- Grips the 6 mm shank of a burr in a grinder's hollow spindle, and must let go when its nut is slackened.
- Depths are from the spindle's end face, inwards positive.
- Spindle: a seat tapering at 20° a side from 9.47 mm at the face to 8 mm at 2.0, then an 8 mm bore to 15.0.
- Nut: an inner cone of 31° a side, 7.8 mm across at −8.5 and widening to 11 mm at −5.8. It pushes the collet inwards.
- 0.4 N·m at stall, 20,000 rpm, and 60 N sideways near the nut.
- Users change burrs often, with gritty hands.
- Make 5,000 a year.

At stall the shank needs 0.4 N·m / 3 mm = 133 N of friction round its surface, so the fingers must close evenly and press hard. Two slits, 0.6 mm wide and cut right across, make four fingers. They are 16 mm deep in a 21.5 mm collet, and the closed ring of 5.5 mm at the back holds the fingers together.

The head is 10.2 mm across, with a front cone that matches the nut and a 20° taper that matches the seat. That taper is well above the friction angle of steel on steel, about 9°, so the fingers spring open when the nut backs off.

The back is 7.96 mm across and slides in the 8 mm bore. Its wall is about 1 mm, thin enough to flex. A 0.5 mm chamfer leads the shank in.

The material is 42CrMo4, spring-hardened, with bore and taper ground.

CAD program (CadQuery, mm):

```python
"""Collet. Z runs inwards from its front end, which lies 8.5 mm outside the spindle's end face: depth = z - 8.5."""

from math import radians, tan
import cadquery as cq

SLIP = 0.04
SHANK_D = 6  # for 6 mm burrs and mounted points
COLLET_D, COLLET_HEAD_D, COLLET_MOUTH_D = 8, 10.2, 7.8
COLLET_L = 21.5
COLLET_NOSE_L = 2
COLLET_RIM_L = 5.5
COLLET_TAPER = 20  # degrees a side: too steep to stick when the nut is slackened
COLLET_TAPER_L = (COLLET_HEAD_D - COLLET_D) / 2 / tan(radians(COLLET_TAPER))
SHANK_LEAD = 0.5  # chamfers in nut and collet that lead the shank in
SLIT_W, SLIT_L = 0.6, 16

rim_z = COLLET_NOSE_L + COLLET_RIM_L
slip_l = COLLET_TAPER_L * SLIP / (COLLET_HEAD_D - COLLET_D)  # the taper runs on to the slimmer body
taper_z = rim_z + COLLET_TAPER_L + slip_l
top_z = COLLET_L + slip_l

slit = cq.Workplane("XY").box(2 * COLLET_HEAD_D, SLIT_W, SLIT_L, centered=(True, True, False))

collet = (
    cq.Workplane("XZ")
    .polyline([
        (SHANK_D / 2 + SHANK_LEAD, 0),
        (COLLET_MOUTH_D / 2, 0),
        (COLLET_HEAD_D / 2, COLLET_NOSE_L),
        (COLLET_HEAD_D / 2, rim_z),
        ((COLLET_D - SLIP) / 2, taper_z),
        ((COLLET_D - SLIP) / 2, top_z),
        (SHANK_D / 2, top_z),
        (SHANK_D / 2, SHANK_LEAD),
    ])
    .close()
    .revolve(360, (0, 0, 0), (0, 1, 0))
    .cut(slit)
    .cut(slit.rotate((0, 0, 0), (0, 0, 1), 90))
)

result = collet
```
